- Job: join a gearhead with a standard face to a machine with its own hole pattern.
- Datum: output axis and the gearhead's face; "ahead" is toward the machine.
- Gearhead: body 60 mm square; pilot 36.97 mm across, standing 9.5 mm ahead; four M5 threads on a 70 mm circle at 45°.
- Machine: a flat face with four M6 threads, 36 mm to each side of the axis, in rows 24 mm above and 6 mm below it. The M6 screws come from the gearhead's side.
- Neither the pilot nor the M5 heads (8.5 mm across, 5 mm high) may stand proud of the machine's face.
- Load at peak: 798 N across the axis, 33 mm ahead of the gearhead's face, with 15 N m, reversing.
- Width: at most 95 mm.
- Indoors, light oil mist. 3,000 a year.

The plate is flat with holes from two sides, so it is milled from 6061-T6. A die would save little on such a plain shape.

Its thickness is 9.7 mm ±0.1 mm, which keeps the pilot 0.2 mm behind the front. A plate of 9.5 mm would bring the two flush, but with nothing to spare: at ±0.1 mm on plate and pilot, the pilot could stand 0.2 mm proud. With 9.7 mm the worst case is a 9.6 mm plate on a 9.6 mm pilot, which is flush. The 37 mm bore centres on the pilot. Counterbores 5.2 mm deep sink the M5 heads by 0.2 mm and leave 4.5 mm of metal under them.

The M6 holes lie outside the gearhead's body, so the plate grows ears to 84 mm. These end 6 mm beyond the hole centres on every side; below them the plate is only 60 mm wide. The holes are 6.6 mm, which clears the M6 screws by 0.3 mm all round.

The weak spot is the counterbores' outer wall. A 70 mm circle in a 60 mm square leaves 0.5 mm between a 9.5 mm counterbore and the edge, and at the front face the chamfers of the two meet. The wall carries no load but can be dented in handling.

CAD program (build123d, mm):

```python
"""Adapter plate. z = 0 is its front, on the machine; z points back to the gearhead, whose face is at z = 9.7, and y points down."""

import math
from build123d import *

FRAME = 60
BOLT_CIRCLE = 70  # metric 60 mm gearhead and servo flange
BOLT_ANGLES = (45, 135, 225, 315)
PLATE_WIDTH = 84
PLATE_THICK = 9.7  # +-0.1; the pilot, 9.5 +-0.1 long, must not stand proud
EAR_HEIGHT = 42
EAR_CHAMFER = 3
FOOT_CHAMFER = 1
NOTCH_R = 3.5
EAR_HOLE = 6.6  # clears M6
EAR_HOLE_SPAN, EAR_HOLE_RISE, EAR_HOLE_DROP = 72, 30, 6
PLATE_CBORE, PLATE_CBORE_DEPTH, CBORE_EDGE = 9.5, 5.2, 0.4
PLATE_EDGE = 0.3
PILOT_BORE = 37
CLEAR = {2: 2.4, 3: 3.4, 4: 4.5, 5: 5.5}  # clearance holes, ISO 273 medium


def polar(r, angle):
    return r * math.cos(math.radians(angle)), r * math.sin(math.radians(angle))


def around(circle, angles):
    return [polar(circle / 2, a) for a in angles]


def from_rear(places, z):
    return [Pos(x, y, z) for x, y in places]


def from_front(places, z):
    return [Pos(x, y, z) * Rot(180, 0, 0) for x, y in places]


def rim(part, z):
    return part.faces().filter_by(Plane.XY).filter_by_position(Axis.Z, z - 0.01, z + 0.01).sort_by(SortBy.AREA)[-1].outer_wire().edges()


PLATE_SCREWS = around(BOLT_CIRCLE, BOLT_ANGLES)
EAR_HOLES = [(side * EAR_HOLE_SPAN / 2, EAR_HOLE_DROP - FRAME / 2 + row * EAR_HOLE_RISE) for side in (-1, 1) for row in (0, 1)]


def plate_outline():
    ear, half, under = PLATE_WIDTH / 2, FRAME / 2, EAR_HEIGHT - FRAME / 2
    with BuildSketch() as outline:
        with Locations((0, (under - half) / 2)):
            Rectangle(PLATE_WIDTH, EAR_HEIGHT)
        Rectangle(FRAME, FRAME)
        chamfer([v for v in outline.vertices() if abs(v.X) > ear - 1], EAR_CHAMFER)
        chamfer([v for v in outline.vertices() if v.Y > half - 1], FOOT_CHAMFER)
        fillet([v for v in outline.vertices() if abs(abs(v.X) - half) < 0.1 and abs(v.Y - under) < 0.1], NOTCH_R)
    return outline.sketch


with BuildPart() as plate:
    extrude(plate_outline(), PLATE_THICK, dir=(0, 0, 1))
    chamfer(rim(plate.part, 0) + rim(plate.part, PLATE_THICK), PLATE_EDGE)
    with Locations(*from_front(PLATE_SCREWS, 0)):
        CounterBoreHole(CLEAR[5] / 2, PLATE_CBORE / 2, PLATE_CBORE_DEPTH)
        CounterSinkHole(PLATE_CBORE / 2, PLATE_CBORE / 2 + CBORE_EDGE, PLATE_CBORE_DEPTH, 90)
    for side in (from_front, from_rear):
        z = 0 if side is from_front else PLATE_THICK
        for d, places in ((PILOT_BORE, [(0, 0)]), (EAR_HOLE, EAR_HOLES)):
            with Locations(*side(places, z)):
                CounterSinkHole(d / 2, d / 2 + PLATE_EDGE, PLATE_THICK, 90)

result = plate.part
```
